- Body of a 3.5 kW propane hob burner: it draws in air, mixes it with the gas and feeds a ring of flames.
- Datum: the ring's vertical axis and the underside of the hob's floor sheet.
- The body hangs under that sheet, which has a 76 mm hole.
- A brass flame ring stands on the body's top face: 74 mm outside, 60 mm bore, with a 67.7 mm spigot reaching 5 mm down.
- The injector lies level, 61 mm below the datum, and points at the axis. It is 8 mm thick, and its tip is 152 mm in front of the axis.
- Body at about 200 °C, outdoors. 1,500 a year.

Gas arrives level and must leave upward, through a passage that narrows, widens and turns. That hollow shape suits sand-cast iron, which stands the heat and needs only patterns and a core at this volume.

The neck ends 160 mm from the axis, so the injector's tip sits 8 mm inside a 30 mm mouth. The passage narrows to an 18 mm throat, widens to 25 mm, turns in a ball-shaped chamber and opens into a 62 mm cup. The core runs out at both ends, so prints hold it there. The neck's walls are 4 mm or more, which iron fills readily.

The top is a 100 mm flange. I machine only what must fit: the top face, a 68 mm seat, 6 mm deep, for the ring's spigot, and two M4 holes 43 mm from the axis. The mould parts upright along the neck, so the top face needs draft, about 0.9 mm over its 50 mm half at 1°. It is therefore cast 3 mm proud and faced flat, for the ring to stand on and the floor sheet to bear on. Screws through the floor sheet hold the body there, outside the ring.

CAD program (FreeCAD, mm):

```python
"""Side burner."""

import FreeCAD as App
import Part
from FreeCAD import Vector

DIAL_Z = 784
WELL_Z = 845
HOB_SCREW = 43
HOB_SEAT = 68
HOB_D = 100
HOB_DROP = WELL_Z - DIAL_Z
HOB_NECK = 160
HOB_SEAT_DEEP = 6
HOB_TAP = 10


def turned(points, origin, across, axis):
    """A profile of (radius, height) revolved about the axis through the origin."""
    corners = [origin + across * r + axis * h for r, h in points]
    profile = Part.Face(Part.makePolygon(corners + corners[:1]))
    return profile.revolve(origin, axis, 360)


def hob_shape(cup, ball, venturi):
    centre = Vector(0, 0, -HOB_DROP)
    return (
        turned(cup, Vector(0, 0, 0), Vector(1, 0, 0), Vector(0, 0, 1))
        .fuse(Part.makeSphere(ball, centre))
        .fuse(turned(venturi, centre, Vector(0, 0, -1), Vector(0, -1, 0)))
    )


def hob_outside():
    body = hob_shape(
        [(0, 0), (HOB_D / 2, 0), (HOB_D / 2, -12), (21, -55), (0, -55)],
        23,
        [(0, 0), (17, 0), (13.5, 120), (20, 150), (20, HOB_NECK - 1), (0, HOB_NECK)],
    )
    # the joints between cup, ball and venturi
    joints = App.BoundBox(-30, -30, -9 - HOB_DROP, 30, 30, 17 - HOB_DROP)
    return body.makeFillet(3, [e for e in body.Edges if joints.isInside(e.CenterOfMass)])


def hob_passage():
    return hob_shape(
        [(0, 25), (31, 25), (31, -25), (15, -54), (0, -54)],
        18,
        [(0, 0), (12.5, 0), (9, 120), (15, 152), (15, HOB_NECK + 25), (0, HOB_NECK + 25)],
    )


def hole(x, y, diameter, depth):
    return Part.makeCylinder(diameter / 2, depth, Vector(x, y, 0), Vector(0, 0, -1))


screws = [(0, -HOB_SCREW), (0, HOB_SCREW)]

result = hob_outside().cut(hob_passage())
result = result.cut(hole(0, 0, HOB_SEAT, HOB_SEAT_DEEP))
for x, y in screws:
    result = result.cut(hole(x, y, 4, HOB_TAP))
    result = result.cut(hole(x, y, 3.3, HOB_TAP + 2))

Part.show(result)
```
